Two equal wheels, one above the other, carry small cartons round a packing machine in steps of 45°. Each carton is drawn in from outside, held through six steps and pulled out again.

- Datum: the wheel's axis, with a pocket at 0°.
- Eight cartons, each 50 mm wide and 25 mm deep, with the outer face 290 mm from the axis. They weigh up to 0.5 kg full.
- Each carton needs 3.3 N along the path while the wheel speeds up. It must stay put with no outside help where it comes in and at discharge.
- Hub: 59.8 mm pilot, six M8 threads on a 100 mm circle from 0°, 8 mm dowel at 30° on that circle.
- Eight spacers join the wheels on a 250 mm circle, midway between pockets, with 13.96 mm spigots.
- Fixed pillars begin 307 mm from the axis.
- The arm that squares each carton as it comes in swings to 300 mm from the axis, level with the upper wheel.
- Wiped down; 80 a year.

The carton has to be gripped without moving parts, so each pocket side is a spring cut in the wheel itself. Acetal suits that: it bends without harm and slides on card. Pilot, pockets and springs are routed from 15 mm plate in one set-up, which keeps the pockets true to the hub.

Each spring is 3 mm thick and about 40 mm long, with 8 mm slots beside it. The pocket is 50.5 mm wide at its root and narrows so that each side presses the carton by 0.3 mm, a little over 1 N. Four springs hold a carton, at about 4.3 N/mm each, so 3.3 N shifts it by 3.3 / 17 = 0.2 mm.

With the springs pressed back, a lip still catches each outer corner by 1 - 0.3 = 0.7 mm, and its sloped nose lets the carton in. The noses end about 296 mm from the axis, 11 mm inside the pillars and 4 mm inside the swinging arm.

Eight 76 mm windows take out 0.77 kg that would otherwise start and stop at every step. The spacer and dowel holes are reamed in a jig.

The part in CadQuery (millimetres):

```python
"""Star wheel. The jaws of a pocket pinch the carton with 1.3 N each, and their lips catch its outer corners."""

import cadquery as cq

CARTON = (25, 50, 90)  # radial, tangential, high
POCKETS = 8
WHEEL_R = 290
WHEEL_T = 15
STEP = 360 / POCKETS
POCKET_W = CARTON[1] + 0.5
POCKET_FLOOR = WHEEL_R - CARTON[0]
JAW_T, JAW_SLOT, JAW_ROOT, JAW_PINCH, JAW_LIP, JAW_NOSE = 3, 8, 252, 0.3, 1, 5  # each side of a pocket is a spring
WHEEL_WINDOW_R = 180
WHEEL_WINDOW_D = 76
SPACER_R = 125
SPIGOT_D = 14
HUB_PILOT = 60
HUB_PCD = 100
HUB_DOWEL_ANGLE = 30
CLEAR = {3: 3.4, 4: 4.5, 5: 5.5, 6: 6.6, 8: 9, 10: 11, 12: 13.5}
LEAD_IN = 0.5

side, tip, grip = POCKET_W / 2, WHEEL_R + JAW_NOSE, CARTON[1] / 2 - JAW_PINCH
lip = CARTON[1] / 2 - JAW_LIP
jaw = [(JAW_ROOT, side), (WHEEL_R - 0.5, grip), (WHEEL_R + 1, lip), (WHEEL_R + 2, lip), (tip, side + 1.5), (tip, side + JAW_T), (JAW_ROOT, side + JAW_T)]
jaws = (
    cq.Workplane("XY")
    .polyline(jaw)
    .close()
    .extrude(WHEEL_T)
    .edges(cq.selectors.NearestToPointSelector((WHEEL_R - 0.5, grip, WHEEL_T / 2)))
    .fillet(4)
    .mirror("XZ", union=True)
)

slots = [(JAW_ROOT + CARTON[0], hand * y) for hand in (-1, 1) for y in (side - JAW_SLOT / 2, side + JAW_T + JAW_SLOT / 2)]
pocket = (
    cq.Workplane("XY")
    .moveTo(POCKET_FLOOR + CARTON[0], 0)
    .rect(2 * CARTON[0], POCKET_W + 2 * JAW_T)
    .extrude(WHEEL_T)
    .pushPoints(slots)
    .slot2D(2 * CARTON[0] + JAW_SLOT, JAW_SLOT)
    .extrude(WHEEL_T)
)

wheel = cq.Workplane("XY").circle(WHEEL_R).extrude(WHEEL_T)
for k in range(POCKETS):
    wheel = wheel.cut(pocket.rotate((0, 0, 0), (0, 0, 1), k * STEP))
    wheel = wheel.union(jaws.rotate((0, 0, 0), (0, 0, 1), k * STEP))

result = (
    wheel
    .polarArray(WHEEL_WINDOW_R, 0, 360, POCKETS)
    .circle(WHEEL_WINDOW_D / 2)
    .cutBlind(WHEEL_T)
    .pushPoints([(0, 0)])
    .circle(HUB_PILOT / 2)
    .cutBlind(WHEEL_T)
    .edges(cq.selectors.NearestToPointSelector((0, 0, 0)))
    .chamfer(LEAD_IN)
    .polarArray(HUB_PCD / 2, 0, 360, 6)
    .circle(CLEAR[8] / 2)
    .cutBlind(WHEEL_T)
    .polarArray(SPACER_R, STEP / 2, 360, POCKETS)
    .circle(SPIGOT_D / 2)
    .cutBlind(WHEEL_T)
    .polarArray(HUB_PCD / 2, HUB_DOWEL_ANGLE, 360, 1)
    .circle(8 / 2)
    .cutBlind(WHEEL_T)
)
```
